A gantry's boom is a welded box, 390 mm square inside. A saddle with a heavy ram runs along one of its sides and tries to twist it. This part keeps the box square at four places, 570 to 600 mm apart.

- Torque in the boom: about 5.5 kN m at rest, up to 25 kN m when the whole gantry hits its buffers
- The long inside corners hold fillet welds up to 8 mm
- A bundle of leads passes through at two of the four places, parallel to the boom. From the boom's centre it reaches 96 to 124 mm to the side, and 37 mm up and down.
- The box's lid goes on last, so the inside is then out of reach
- 80 needed a year

A diaphragm works by holding four walls at right angles, so its rim matters and its middle does little. It is a 10 mm plate of S355 that fills the 390 mm square, with a 280 mm hole.

The hole serves the leads: the far corner of their bundle lies 129 mm from the centre, which leaves about 11 mm to the edge. It also takes off nearly 5 kg. At its narrowest the rim is still 55 mm wide. The highest torque gives a shear flow of 25 x 10⁶ / (2 x 405²) = 76 N/mm. Because of the hole, the rim carries this as a frame. Half of each side's force, 76 x 390 / 2 = 14.8 kN, crosses the rim at its narrowest: 27 MPa over 55 x 10 mm. It also bends the rim, most of all some 65 mm further along, where the rim is 71 mm wide: 14,800 x 65 / (10 x 71² / 6) = about 115 MPa, a third of the 355 MPa at which S355 yields.

The corners are cut off by 20 mm, clear of the long fillet welds. The plate is welded to the floor and both sides while the box is open; the lid only rests against it. One laser cut makes the piece.

The part in build123d (millimetres):

```python
"""Boom diaphragm."""

from build123d import *

DIAPHRAGM_T = 10
BOOM = 420
BOOM_WALL = 15
BOOM_IN = BOOM - 2 * BOOM_WALL
PZ = (0, 0, 1)
UP = (Align.CENTER, Align.CENTER, Align.MIN)


def holes(points, d, z0, z1):
    with Locations(*[(x, y, z0) for x, y in points]):
        Cylinder(d / 2, z1 - z0, align=UP, mode=Mode.SUBTRACT)


def shaped_plate(outline, thickness, radius=0):
    with BuildPart() as part:
        with BuildSketch() as sketch:
            Polygon(*outline, align=None)
            if radius:
                fillet(sketch.vertices(), radius)
        extrude(amount=thickness, dir=PZ)
    return part.part


def octagon(length, width, cut):
    x, y = length / 2, width / 2
    return [(x - cut, -y), (x, cut - y), (x, y - cut), (x - cut, y), (cut - x, y), (-x, y - cut), (-x, cut - y), (cut - x, -y)]


outline = octagon(BOOM_IN, BOOM_IN, 20)
bore = 280

with BuildPart() as part:
    add(shaped_plate(outline, DIAPHRAGM_T))
    holes([(0, 0)], bore, 0, DIAPHRAGM_T)

result = part.part
```
